An optical encoder has a glass disk, 32 mm across, turning between two circuit boards. The part wanted here holds the upper board, keeps dust off the disk and points the LED at its tracks. Heights count from the upper board's face toward the motor. The disk lies from 5.8 to 6.8 mm, a steel floor at 9.5 mm, and a detector board, 22 mm wide and 1 mm thick, lies on that floor on the -y side. The bracket that carries everything is at 11.4 mm, with M2 threads at (±19.8, 0); the floor is slotted 5.3 mm wide there.

The LED is soldered to the board at (0, -13.5). Its rim is 5.4 mm across and ends 0.7 mm from the board, its can is 4.7 mm across and ends at 4 mm, and its light must meet the tracks squarely. Expect about 75 C. We need 60,000 a year.

One moulding does all three jobs. PBT with 30% glass keeps its shape at 75 C, and black keeps stray light down.

The dust wall is a ring 36 mm outside and 1.3 mm thick at the board. It clears the turning disk by about 0.8 mm and stops 0.2 mm short of the steel floor, so it never carries the board. That is left to two bosses, 11.4 mm long, which stand on the bracket itself. M2 screws pass through board and bosses into the bracket, so one pair of screws holds both parts.

The LED sits in a block 4 mm thick on the inside of the ring. Its 4.8 mm hole guides the 4.7 mm can over nearly its full length and so keeps the beam within about 2 degrees of square to the disk; a 5.7 mm counterbore, 0.9 mm deep, takes the rim. A notch in the ring's lower edge passes over the detector board. Walls and bosses have 1 degree of draft.

CAD program (build123d, mm):

```python
"""LED holder. Dust ring with the LED's seat. The main board lies on z = 0, and z runs toward the bracket, on which the two bosses stand."""

import math
from build123d import *

DRAFT, CORE_DRAFT = 1, 3
ENCODER_AT = 61.5
CLEAR = {2: 2.2, 2.5: 2.9, 3: 3.4}
REAR_BEARING, REAR_BEARING_AT = (10, 26, 8, 15.1), 50.2
WAVE_HIGH = 1.4
WAVE_AT = REAR_BEARING_AT + REAR_BEARING[2]
BOARD_T = 1
BASE_AT = WAVE_AT + WAVE_HIGH
TRACK_R = 13.5
MAIN_BOARD_AT = 71
HOLDER_OD, HOLDER_WALL, HOLDER_BOSS_D, HOLDER_PLAY = 36, 1.3, 4.9, 0.2
HOLDER_SCREWS = [(-19.8, 0), (19.8, 0)]
SEAT_WIDE, SEAT_T, SEAT_IN = 7.8, 4, 9.6
DETECTOR_WIDE = 22
LED_SEAT = (4.8, 5.7, 0.9)
UP = (Align.CENTER, Align.CENTER, Align.MIN)


def tan(degrees):
    return math.tan(math.radians(degrees))


def half_section(*corners):
    """What a round piece shows on one side of its axis, from (radius, z) corners."""
    with BuildSketch(Plane.XZ) as section:
        Polygon(*corners, align=None)
    return section.sketch


high, outer, inner = MAIN_BOARD_AT - ENCODER_AT - HOLDER_PLAY, HOLDER_OD / 2, HOLDER_OD / 2 - HOLDER_WALL
lean, long = high * tan(DRAFT), MAIN_BOARD_AT - BASE_AT
with BuildPart() as holder:
    revolve(half_section((inner, 0), (outer, 0), (outer - lean, high), (inner + lean, high)), Axis.Z)
    with Locations(*HOLDER_SCREWS):
        Cone(HOLDER_BOSS_D / 2 + long * tan(DRAFT), HOLDER_BOSS_D / 2, long, align=UP)
    with BuildSketch():
        with Locations((0, -outer)):
            RectangleRounded(SEAT_WIDE, 2 * (outer - SEAT_IN), 1.5)
        Circle(outer - HOLDER_WALL / 2, mode=Mode.INTERSECT)
    extrude(amount=SEAT_T, taper=DRAFT)
    with Locations(*HOLDER_SCREWS):
        Cone(CLEAR[2] / 2, CLEAR[2] / 2 + long * tan(DRAFT), long, align=UP, mode=Mode.SUBTRACT)
    with Locations(Location((0, -TRACK_R), (180, 0, 0))):
        CounterBoreHole(LED_SEAT[0] / 2, LED_SEAT[1] / 2, LED_SEAT[2])
    # Notch over the detector board
    with BuildSketch(Plane.XY.offset(high)):
        with Locations((0, -outer)):
            Rectangle(DETECTOR_WIDE + 0.6, outer)
    extrude(amount=-BOARD_T - HOLDER_PLAY, taper=CORE_DRAFT, mode=Mode.SUBTRACT)

result = holder.part
```
